This part carries the turning motion of a palletizing arm's last joint to its tool flange, and holds the seal of the running gap. Along the joint's axis, z = 0 is the end face of the fixed wrist barrel (122 mm across), and z grows toward the tool.

- Driving face at z = 24: pilot 43.88 mm, 3 mm proud; eight M4 threads on a 33 mm circle, the first at 22.5°; 3 mm dowel at radius 16.5, 0°.
- Keep clear of the fixed bearing, 100 mm across up to z = 8, and of the driving ring, 74 mm across up to z = 21.
- Rotary seal 100 × 108 × 5 from z = 1, running on that bearing.
- Tool flange, 118 mm across, at z = 46: spigot 75.95 mm, 2 mm long; six M4 screws on a 98 mm circle from 0°.
- Cable sleeve, 21.9 mm, on the axis up to z = 31.
- Load: 245 N pull, 107 Nm turning or bending.
- 200 a year.

Nearly every interface is round and on one axis, so I turn the hub from 6061-T6 and drill it afterwards. It is 118 mm across, flush with the flange, and runs from z = 1 to 46, which leaves a 1 mm gap to the wrist.

From the joint's side the bore steps down: 108 mm for the seal, 103 mm past the bearing, 78 mm round the driving ring, and 44 mm on the pilot. A 6 mm web takes the eight screws. With M4 screws of class 12.9 at about 6.6 kN each, friction carries 8 × 6,600 × 0.15 × 0.0165 = 131 Nm, more than the 107 Nm asked, and the dowel only sets the angle. Each screw needs a hardened washer, 9 mm across and 0.8 mm thick: over its 4.5 mm hole a bare 7 mm head would press 6,600 / 22.6 = 292 MPa on the web, above the 276 MPa or so at which 6061-T6 yields, and the preload would fade. The washer brings that down to 6,600 / 47.7 = 138 MPa.

Behind the web a 76 mm room leaves space for cables and a driver, and centres the flange's spigot. The 21 mm wall round it holds six M4 threads, 10 mm deep. Beside the seal 5 mm of wall remain.

The part in build123d (millimetres):

```python
"""Tool hub."""

import math
from dataclasses import dataclass, field
from types import SimpleNamespace
from build123d import *

FLANGE_DROP = 130
AXIS5_SEAM = 72
SEAM = 1  # gap between two links
CARTRIDGE = dict(
    name=("L", "M", "S"), gear=(45, 32, 20), ratio=(120, 120, 100), rated=(806, 281, 64), peak=(1070, 459, 107),
    motor_nm=(10, 4, 0.85), rpm=(2400, 2400, 3900), watts=(2500, 1000, 350), amps=(58, 24, 8), peak_amps=(69, 30, 13.4), brake_nm=(13, 5, 1.2),
    # crossed roller bearing, and the screws that pass through it into the link
    ring_d=(185, 150, 100), ring_split=(150, 116, 75), ring_bore=(118, 86, 54), ring_w=(26, 22, 15), proud=(12, 12, 8),
    mount_m=(6, 6, 4), mount_circle=(171, 136, 90), mount_n=(16, 12, 12), seat_t=(16, 16, 12), seat_bore=(158, 116, 82),
    # strain-wave gear
    gear_l=(56, 42, 27), spline_d=(155, 110, 70), spline_w=(19, 14, 7.5), spline_m=(8, 5, 3), spline_circle=(140, 100, 62), spline_n=(16, 16, 16), shelf_t=(12, 12, 5),
    cup_d=(115, 82, 51.5), boss_d=(74, 54, 35), boss_bore=(36, 26, 18), boss_t=(8, 6, 4), boss_m=(12, 8, 5), boss_circle=(54, 40, 26), boss_n=(8, 8, 8),
    wave_m=(4, 4, 3), wave_circle=(42, 37, 28.5), wave_n=(6, 4, 4),
    # output flange, torque sensor, cable tube
    flange_t=(10, 8, 5), sensor_d=(148, 114, 74), sensor_ring=(114, 86, 53), sensor_t=(16, 12, 8), beam_w=(14, 10, 6),
    sensor_m=(8, 6, 4), sensor_circle=(132, 100, 64), sensor_n=(12, 8, 8), sensor_bore=(40, 30, 22),
    hub_d=(96, 72, 44), hub_m=(8, 6, 4), hub_circle=(76, 56, 33), hub_n=(12, 12, 8), hub_wall=(16, 14, 6), hub_seat=(17, 13, 9.5), dowel=(5, 4, 3),
    tube_d=(26, 21, 16), tube_bore=(22, 17, 12), inner_seal_d=(34, 29, 22), inner_seal_w=(4, 4, 3), tail=(25, 20, 15), tail_d=(32, 27, 21), tail_name=(6705, 6704, 6702),
    # motor casing, motor, shaft and bearings
    wall_t=(20, 18, 16), recess=(4, 0, 0), casing_d=(154, 110, 80), unit_circle=(174, 136, 90), rear_m=(4, 4, 3),
    stator_d=(138, 94, 68), stator_bore=(100, 64, 42), stack=(40, 40, 10), winding=(5, 6, 5), rotor_bore=(44, 34, 24), rotor_pocket=(17, 0, 0),
    seal_d=(68, 60, 48), seal_w=(7, 5, 4), front=(50, 45, 35), front_d=(65, 58, 47), front_name=(6810, 6809, 6807), shoulder_d=(54, 48.5, 38.5),
    rear=(40, 30, 20), rear_d=(52, 42, 32), rear_name=(6808, 6806, 6804), shaft_bore=(30, 25, 17), flats=(38, 28.4, 19),
    # brake, encoders, board carrier, board and its heat pad (from and to which radius, and its width), seam seal
    brake_d=(100, 76, 52), brake_t=(22, 20, 14), brake_m=(4, 4, 3), brake_circle=(90, 66, 44), code_d=(50, 40, 28), reader_d=(66, 56, 42),
    lid_t=(4, 3, 2.5), carrier_foot=(7.5, 4, 4), board_d=(132, 104, 76), board_slot=(8, 0, 0), pad=((20, 42, 42), (19, 36, 38), (15, 28, 28)), lip_d=(200, 165, 108), lip_w=(8, 8, 5),
    # the board's studs; the large board's stand outside the carrier, where a driver passes the cartridge above
    stud_circle=(122, 72, 52), stud_angles=((139, 235, 331), (0, 112, 248), (0, 112, 248)), stud_l=(35, 6, 6),
    # the 48 V cores that reach the joint and their place in its tube; the motor's leads (one a phase of 4 x 2.5 mm2, one of 6 x 1.5, one of 3 x 1.5), their bushes, where their arch begins and their slot in the carrier
    core=(4.2, 4.2, 2.6), tube_lane=(6.5, 5.5, 4.1), motor_lead=(6.3, 6.5, 4.4), lead_n=(3, 1, 1), lead_d=(8.5, 8.5, 6.5), lead_r=(58, 41.5, 29), lead_rise=(0.45, 0.6, 0.6), slot_w=(34, 13, 11), slot_r=(7, 6, 5),
    # catalogue masses in grams
    spline_g=(1120, 420, 130), cup_g=(400, 170, 55), wave_g=(780, 300, 95), outer_g=(1750, 1050, 340), inner_g=(1300, 720, 210),
    stator_g=(2200, 1150, 210), rotor_g=(1180, 640, 75), brake_g=(820, 430, 140),
)
BALL_W = 7
TAIL_W = 4
BOARD_T = 1.6
PILOT = 2
MOTOR_FLANGE_T = 3
WAVE_PILOT = 2.5
CODE_T = 6
CODE_GAP = 0.5
BOARD_GAP = 3
SADDLE_H = 6


def cartridge_size(column):
    """One column of the table, with its stations along z: 0 is the seam, the output lies toward +z."""
    s = SimpleNamespace(**{key: row[column] for key, row in CARTRIDGE.items()})
    s.ring_z = s.proud - s.ring_w
    s.shelf_z = s.proud - s.gear_l
    s.split_z = s.shelf_z - s.shelf_t
    s.seat_z = s.split_z - MOTOR_FLANGE_T
    s.spigot_d = s.cup_d + 3
    s.nose_z = s.shelf_z + WAVE_PILOT
    s.seal_z = s.shelf_z - 1 - s.seal_w
    s.front_z = s.seal_z - 1.5 - BALL_W
    s.motor_z = s.shelf_z - s.wall_t
    s.stack_z = s.motor_z + s.recess - 1.5 - s.winding
    s.rear_z = s.stack_z - s.stack - s.winding - 1.5 - PILOT
    s.brake_z = s.rear_z - BALL_W
    s.yoke_z = s.brake_z - s.brake_t
    s.motor_code_z = s.yoke_z - CODE_GAP - CODE_T
    s.tail_z = s.motor_code_z + 1
    s.step_z = s.motor_code_z - CODE_GAP
    s.lid_z = s.step_z - CODE_T - CODE_GAP
    s.top_z = s.lid_z - s.lid_t
    s.board_z = s.top_z - BOARD_GAP
    s.board_bore = s.tail_d
    s.clamp_d, s.saddle_d = s.tube_bore + 4, s.tail_d - 0.6
    s.clamp_z, s.saddle_z = s.lid_z - TAIL_W - 1, s.board_z - BOARD_T - SADDLE_H
    s.rim_d = s.brake_d + 4
    s.sensor_z = s.proud + s.flange_t
    s.hub_z = s.sensor_z + s.sensor_t + 1 + PILOT
    s.tube_z = s.sensor_z - 1
    s.oring_z = s.ring_z / 2
    return s


LARGE, MEDIUM, SMALL = map(cartridge_size, range(3))
TOOL_D, TOOL_PLATE_T = 118, 12
TOOL_ROOM_D, TOOL_CIRCLE = 76, 98
METRIC = {3: (0.5, 3.4, 5.5, 6.5, 2.5), 4: (0.7, 4.5, 7, 7.6, 3), 5: (0.8, 5.5, 8.5, 10, 4), 6: (1, 6.6, 10, 11, 5), 8: (1.25, 9, 13, 14, 6),
          10: (1.5, 11, 16, 18, 8), 12: (1.75, 13.5, 18, 20, 10), 16: (2, 17.5, 24, 26, 14), 22: (1.5, 24, 33, 36, 17)}


def half_section(points):
    """(radius, z) corners from (diameter, z) or (diameter, z, chamfer)."""
    corners, out = [Vector(p[0] / 2, p[1]) for p in points], []
    for k, (p, corner) in enumerate(zip(points, corners)):
        neighbours = (corners[k - 1], corners[(k + 1) % len(corners)])
        out += [corner + (n - corner).normalized() * p[2] for n in neighbours] if len(p) > 2 else [corner]
    return [(round(v.X, 4), round(v.Y, 4)) for v in out]


def turn(points, mode=Mode.ADD, on=Plane.XY):
    """Revolves a half section about the normal of a plane."""
    with BuildSketch(Plane(on.origin, x_dir=on.x_dir, z_dir=-on.y_dir)) as section_sketch:
        Polygon(*half_section(points), align=None)
    return revolve(section_sketch.sketch, Axis(on.origin, on.z_dir), mode=mode)


def circle_of(d, count, start=0):
    return [(d / 2 * math.cos(a), d / 2 * math.sin(a)) for a in (math.radians(start + 360 * k / count) for k in range(count))]


def top(z):
    return Plane.XY.offset(z)


def under(z):
    """The face at z that looks down; x keeps its sense but y changes its sign."""
    return Plane((0, 0, z), x_dir=(1, 0, 0), z_dir=(0, 0, -1))


@dataclass
class Holes:
    """Like holes that go into a face. kind: drill, ream or tap; seat: a counterbore's diameter and depth, which begins `over` above the face."""
    face: Plane
    spots: list
    d: float
    depth: float
    kind: str = "drill"
    blind: bool = False
    seat: tuple = None
    over: float = 0
    sink: float = 0

    @property
    def core(self):
        return round(self.d - METRIC[self.d][0], 2) if self.kind == "tap" else self.d

    @property
    def core_depth(self):
        return self.depth + 2 * METRIC[self.d][0] if self.kind == "tap" else self.depth

    def places(self, lift=0):
        """Where a screw's head bears."""
        return [self.face.location * Pos(x, y, lift - (self.seat[1] if self.seat else 0)) for x, y in self.spots]

    def threads(self):
        ends = lambda x, y: [list(self.face.from_local_coords((x, y, z))) for z in (0, -self.depth)]
        return [{"male": False, "d": self.d, "pitch": METRIC[self.d][0], **dict(zip(("from", "to"), ends(x, y)))} for x, y in self.spots]


def tapped(face, spots, m, depth, blind=True):
    return Holes(face, spots, m, depth, "tap", blind)


def clear(face, spots, m, depth, sunk=False):
    return Holes(face, spots, METRIC[m][1], depth, seat=(METRIC[m][3], m + 0.5) if sunk else None)


def drill(*sets):
    """Cuts sets of holes in the part that is being built."""
    for h in sets:
        mouth = [(h.seat[0], h.over), (h.seat[0], -h.seat[1]), (h.d, -h.seat[1])] if h.seat else [(h.d, h.over)]
        if h.sink:
            mouth = [(h.sink, 1), (h.sink, 0), (h.d, (h.d - h.sink) / 2)]
        foot = [(0, -h.depth)]
        if h.blind:
            foot = [(h.core, -h.depth), (h.core, -h.core_depth)] if h.kind == "tap" else []
            foot += [(0, -h.core_depth - 0.18 * h.core)]
        with BuildPart() as cutter:
            turn([(0, mouth[0][1]), *mouth, (h.d, -h.depth), *foot])
        with Locations(h.face), Locations(*h.spots):
            add(cutter.part, mode=Mode.SUBTRACT)


def hub_spots(s):
    return circle_of(s.hub_circle, s.hub_n, 180 / s.hub_n)


@dataclass
class End:
    """A machined end of a link. bores: (diameter, depth) steps from its face; solid: how deep the metal fills the pipe;
    boss: (diameter at its root, at its top, height of the top) of a boss on the inside; neck: (diameter, length) of a turned-down outside; groove: how far down it an O-ring lies;
    back: the diameter to which the far side of the last bore is faced."""
    face: Plane
    d: float
    bores: list
    solid: float
    holes: list = field(default_factory=list)
    joint: Plane = None
    boss: tuple = None
    neck: tuple = None
    groove: float = 0
    back: float = 0


def hub_end(joint, d, s, spot=1.5):
    """Sits on a cartridge's torque sensor and carries the seam's seal."""
    face, wall_z = Plane(joint.offset(SEAM).origin, x_dir=joint.x_dir, z_dir=-joint.z_dir), s.hub_z + s.hub_wall
    bores = [(s.lip_d, s.lip_w), (s.ring_d + 3, s.proud + 1), (s.sensor_d + 4, s.hub_z - PILOT - SEAM), (s.hub_d, s.hub_z - SEAM), (s.sensor_bore, wall_z + 8)]
    holes = [Holes(joint.offset(wall_z), hub_spots(s), METRIC[s.hub_m][1], s.hub_wall, seat=(s.hub_seat, 0), over=spot + 5),
             Holes(face.offset(SEAM - s.hub_z), [(s.hub_circle / 2, 0)], s.dowel, s.dowel + 0.5, "ream", True)]
    return End(face, d, bores, s.proud + 10, holes, joint, (s.sensor_d + 28, s.sensor_d + 12, wall_z + spot - SEAM))


TOOL_FACE = FLANGE_DROP - AXIS5_SEAM
TOOL_HUB = hub_end(Plane.XY, TOOL_D, SMALL)
HUB_END_Z, HUB_WALL_Z = TOOL_FACE - TOOL_PLATE_T, SMALL.hub_z + SMALL.hub_wall


def tool_hub_section():
    steps, z = [], SEAM
    for d, depth in TOOL_HUB.bores[:-1]:
        steps += [(d, z, 0.5), (d, depth + SEAM)]
        z = depth + SEAM
    return [(TOOL_D, SEAM, 0.5), *steps, (SMALL.sensor_bore, z), (SMALL.sensor_bore, HUB_WALL_Z, 1), (TOOL_ROOM_D, HUB_WALL_Z), (TOOL_ROOM_D, HUB_END_Z, 0.5), (TOOL_D, HUB_END_Z, 0.5)]


def tool_hub_holes():
    return [clear(top(HUB_WALL_Z), hub_spots(SMALL), SMALL.hub_m, SMALL.hub_wall), Holes(under(SMALL.hub_z), [(SMALL.hub_circle / 2, 0)], SMALL.dowel, SMALL.hub_wall, "ream"),
            tapped(top(HUB_END_Z), circle_of(TOOL_CIRCLE, 6), 4, 10)]


with BuildPart() as hub:
    turn(tool_hub_section())
    drill(*tool_hub_holes())

result = hub.part
```
